The last gear of a hobby servo carries the user's horn: 0.06 N m at stall, 6 N sideways and a 30 N push. Heights are from its wheel's underside. An acetal pinion of 8 teeth, module 0.3, 22.5° and 3.12 mm over the tips stands 4.3 mm away up to 3.1 mm and drives it at 21:8. It must turn a potentiometer's 1 mm shaft, whose tip is at 3.35 mm and has a flat 0.25 mm off centre over its last 1.4 mm; the gear below offers a thrust face at -0.05 mm. Above, a fixed roof from 5.05 to 5.65 mm has a 4.26 mm bore, and stops hang from it down to 3.45 mm, outside a radius of 2.55 mm, with faces 64° either side of the pinion's direction. Travel between stops is 190°. The room is 7.1 mm across, the horn has a 21-tooth, 3.8 mm spline and a 1.7 mm screw, and 200,000 are needed yearly.

At stall the teeth carry 0.06 N m / 3.11 mm = 19 N, so the wheel uses the pinion's full 3.1 mm of height. Acetal takes the load and runs well in a plain bore.

From the wheel upward the part narrows in steps: a 4.8 mm shoulder that stops a pull 0.05 mm under the roof, a 4.2 mm journal, and the spline, 2.8 mm high, with a 1.3 mm pilot for the screw. The stops leave 232° free, so a lug 42° wide gives 190° of travel. It reaches 4.7 mm and overlaps the stops by 1.25 mm.

From below, a socket grips the shaft. It tapers from 1.0 to 0.97 mm so that its core pin draws; near its floor, three ribs press the two flats together, so the potentiometer follows without slack.

A groove 1.7 mm deep round the hub thins the thickest section, which would otherwise sink in moulding. The gates lie in a shallow ring beside it. Teeth, lug and spline all draw one way.

CAD program (build123d, mm):

```python
"""Output gear. Origin: the middle of the wheel's underside."""

import math
from collections import namedtuple
from build123d import *

INNER_R = 0.15
DRAFT = 0.5
STEEP_DRAFT = 1.0
END_PLAY = 0.05
CRUSH = 0.1
BORE_CHAMFER = 0.08
LEAD_IN = 0.15
MOTOR_CENTRES, GEAR_CENTRES = 3.5, 4.3
Stage = namedtuple("Stage", "module centres pinion_teeth wheel_teeth pinion_shift pinion_d wheel_d")
STAGES = [Stage(0.15, MOTOR_CENTRES, 9, 38, 0.4, 1.74, 5.82),
          Stage(0.15, GEAR_CENTRES, 12, 46, 0.3, 2.16, 6.98),
          Stage(0.2, GEAR_CENTRES, 10, 34, 0.25, 2.4, 6.86),
          Stage(0.3, GEAR_CENTRES, 9, 20, 0.1, 3.32, 6.3),
          Stage(0.3, GEAR_CENTRES, 8, 21, 0.2, 3.12, 6.53)]
PRESSURE_ANGLE = 22.5
BACKLASH = 0.08
WHEEL_ROOT_GAP = 0.2
TOWER_H = 9.1
TOWER_ROOF = 0.6
DECK_TOP = -0.7
DECK_T = 0.8
THRUST_H = 0.3
WHEEL_GAP = 0.35
WHEEL_FACES = [0.7, 0.55, 0.9, 1.3, 3.1]
SECOND_Z = DECK_TOP + THRUST_H + END_PLAY
THIRD_Z = SECOND_Z + WHEEL_FACES[1] + WHEEL_GAP
FOURTH_Z = THIRD_Z + WHEEL_FACES[2] + WHEEL_GAP
OUTPUT_Z = FOURTH_Z + WHEEL_FACES[3] + WHEEL_GAP
GATE_RECESS_DEPTH = 0.12
SPLINE_D, SPLINE_ROOT_D, SPLINE_TEETH, SPLINE_H, SPLINE_TIP, SPLINE_FOOT = 3.8, 3.5, 21, 2.8, 0.32, 0.84
JOURNAL_D, SHOULDER_D = 4.2, 4.8
HORN_PILOT_D, HORN_PILOT_L = 1.3, 4.4  # at its floor, for the horn's 1.7 mm screw
CORING_D, HUB_D, CORING_DEPTH, GATE_RING_D = 3.8, 2.5, 1.7, 4.8
LUG_ANGLE = 42
LUG_R = 3.25
LUG_H = 1.6
POT_Z = DECK_TOP - DECK_T
POT_SHAFT_D, POT_SHAFT_FLAT, POT_SHAFT_L, POT_KEY_L = 1.0, 0.25, 8.3, 1.4
POT_GRIP, KEY_RIB_R = 0.03, 0.15  # how far the socket narrows, on the diameter, to grip the shaft, and the radius of its three ribs
ON_BASE = (Align.CENTER, Align.CENTER, Align.MIN)
HANGING = (Align.CENTER, Align.CENTER, Align.MAX)


def polar(radius, degrees):
    return radius * math.cos(math.radians(degrees)), radius * math.sin(math.radians(degrees))


def lean(height, degrees=DRAFT):
    """How far a drafted wall moves over its height."""
    return height * math.tan(math.radians(degrees))


def level(z):
    return Plane.XY.offset(z)


def involute(angle):
    return math.tan(angle) - angle


def gear_outline(module, teeth, shift, tip, root, first_tooth):
    """Involute spur teeth between two radii, with fully rounded roots; first_tooth is the direction of one of them, in degrees."""
    def slant(radius):
        return math.acos(min(base / radius, 1))

    def half_tooth(radius):
        at_pitch = (math.pi / 2 + 2 * shift * math.tan(pressure) - BACKLASH / 2) / teeth
        return math.degrees(at_pitch + involute(pressure) - involute(slant(radius)))

    def bottom(radius):
        """How deep an arc goes that touches both flanks of a gap at that radius."""
        half_gap = math.radians(step / 2 - half_tooth(radius))
        return radius * (math.cos(slant(radius)) - math.sin(half_gap)) / math.cos(half_gap + slant(radius))

    pressure, step = math.radians(PRESSURE_ANGLE), 360 / teeth
    base, foot = module * teeth / 2 * math.cos(pressure), root
    for _ in range(20):
        foot += root - bottom(foot)
    radii = [foot + (tip - foot) * (k / 8) ** 1.5 for k in range(9)]
    with BuildSketch() as outline:
        with BuildLine():
            for middle in (first_tooth + k * step for k in range(teeth)):
                rising = [polar(r, middle - half_tooth(r)) for r in radii]
                falling = [polar(r, middle + half_tooth(r)) for r in reversed(radii)]
                Spline(rising)
                ThreePointArc(rising[-1], polar(tip, middle), falling[0])
                Spline(falling)
                ThreePointArc(falling[-1], polar(root, middle + step / 2), polar(foot, middle + step - half_tooth(foot)))
        make_face()
    return outline.sketch


def wheel_outline(number, toward):
    """The wheel of a stage, with a gap toward its pinion; its shift makes up the centre distance."""
    stage = STAGES[number]
    pressure, all_teeth = math.radians(PRESSURE_ANGLE), stage.pinion_teeth + stage.wheel_teeth
    working = math.acos(stage.module * all_teeth / 2 * math.cos(pressure) / stage.centres)
    shift = (involute(working) - involute(pressure)) * all_teeth / (2 * math.tan(pressure)) - stage.pinion_shift
    root = stage.centres - stage.pinion_d / 2 - WHEEL_ROOT_GAP * stage.module
    return gear_outline(stage.module, stage.wheel_teeth, shift, stage.wheel_d / 2, root, toward + 180 / stage.wheel_teeth)


def sector(inner, outer, start, end):
    with BuildSketch() as outline:
        with BuildLine():
            middle = (start + end) / 2
            ThreePointArc(polar(outer, start), polar(outer, middle), polar(outer, end))
            Line(polar(outer, end), polar(inner, end))
            ThreePointArc(polar(inner, end), polar(inner, middle), polar(inner, start))
            Line(polar(inner, start), polar(outer, start))
        make_face()
    return outline.sketch


face, shoulder, journal = WHEEL_FACES[4], TOWER_H - TOWER_ROOF - END_PLAY - OUTPUT_Z, TOWER_H - OUTPUT_Z
teeth, lug = wheel_outline(4, 0), sector(HUB_D / 2, LUG_R, 180 - LUG_ANGLE / 2, 180 + LUG_ANGLE / 2)
with BuildPart() as gear:
    extrude(teeth, amount=face)
    Cone(SHOULDER_D / 2 + lean(shoulder, STEEP_DRAFT), SHOULDER_D / 2, shoulder, align=ON_BASE)
    Cylinder(JOURNAL_D / 2, journal, align=ON_BASE)
    chamfer(gear.edges().group_by(Axis.Z)[-1], BORE_CHAMFER)
    extrude(lug, amount=face, dir=(0, 0, 1))
    extrude(level(face) * lug, amount=LUG_H, dir=(0, 0, 1), taper=STEEP_DRAFT)

    with BuildPart():
        with BuildSketch(level(journal)):
            step = 360 / SPLINE_TEETH
            tooth = ((SPLINE_ROOT_D, -SPLINE_FOOT), (SPLINE_D, -SPLINE_TIP), (SPLINE_D, SPLINE_TIP), (SPLINE_ROOT_D, SPLINE_FOOT))
            Polygon(*[polar(d / 2, (k + part / 2) * step) for k in range(SPLINE_TEETH) for d, part in tooth], align=None)
        extrude(amount=SPLINE_H)
        with Locations((0, 0, journal + SPLINE_H)):
            tip_r = SPLINE_ROOT_D / 2 - BORE_CHAMFER
            Cone(tip_r + SPLINE_H, tip_r, SPLINE_H, align=HANGING, mode=Mode.INTERSECT)
    with Locations((0, 0, journal + SPLINE_H)):
        mouth_r = HORN_PILOT_D / 2 + lean(HORN_PILOT_L)
        Cone(HORN_PILOT_D / 2, mouth_r, HORN_PILOT_L, align=HANGING, mode=Mode.SUBTRACT)
        Cone(mouth_r - LEAD_IN, mouth_r + LEAD_IN, 2 * LEAD_IN, align=HANGING, mode=Mode.SUBTRACT)

    # The socket's drafted wall grips the potentiometer's shaft and bears the side load; beyond it three ribs keep the two flats together.
    # It narrows all the way to its floor, so that its core pin draws, and the floor stays clear of the shaft's tip
    depth = POT_Z + POT_SHAFT_L + LEAD_IN - OUTPUT_Z
    Cone(POT_SHAFT_D / 2, (POT_SHAFT_D - POT_GRIP) / 2, depth, align=ON_BASE, mode=Mode.SUBTRACT)
    with BuildSketch(level(depth)):
        with Locations((POT_SHAFT_FLAT, 0)):
            Rectangle(POT_SHAFT_D / 2, POT_SHAFT_D, align=(Align.MIN, Align.CENTER))
        with PolarLocations((POT_SHAFT_D - CRUSH) / 2 + KEY_RIB_R, 3, start_angle=120, angular_range=180):
            Circle(KEY_RIB_R)
    extrude(amount=-POT_KEY_L)
    Cone(POT_SHAFT_D / 2 + LEAD_IN, POT_SHAFT_D / 2 - LEAD_IN, 2 * LEAD_IN, align=ON_BASE, mode=Mode.SUBTRACT)

    # Coring round the hub, and a shallow ring for the gates' stubs
    with BuildSketch(Plane.XZ) as coring:
        slope = lean(CORING_DEPTH, STEEP_DRAFT)
        Polygon((HUB_D / 2, 0), (CORING_D / 2, 0), (CORING_D / 2 - slope, CORING_DEPTH), (HUB_D / 2 + slope, CORING_DEPTH), align=None)
        fillet(coring.vertices().group_by(Axis.Y)[-1], INNER_R)
        with Locations(((HUB_D + CORING_D) / 4, 0)):
            Rectangle((GATE_RING_D - (HUB_D + CORING_D) / 2) / 2, GATE_RECESS_DEPTH, align=(Align.MIN, Align.MIN))
    revolve(axis=Axis.Z, mode=Mode.SUBTRACT)

result = gear.part
```
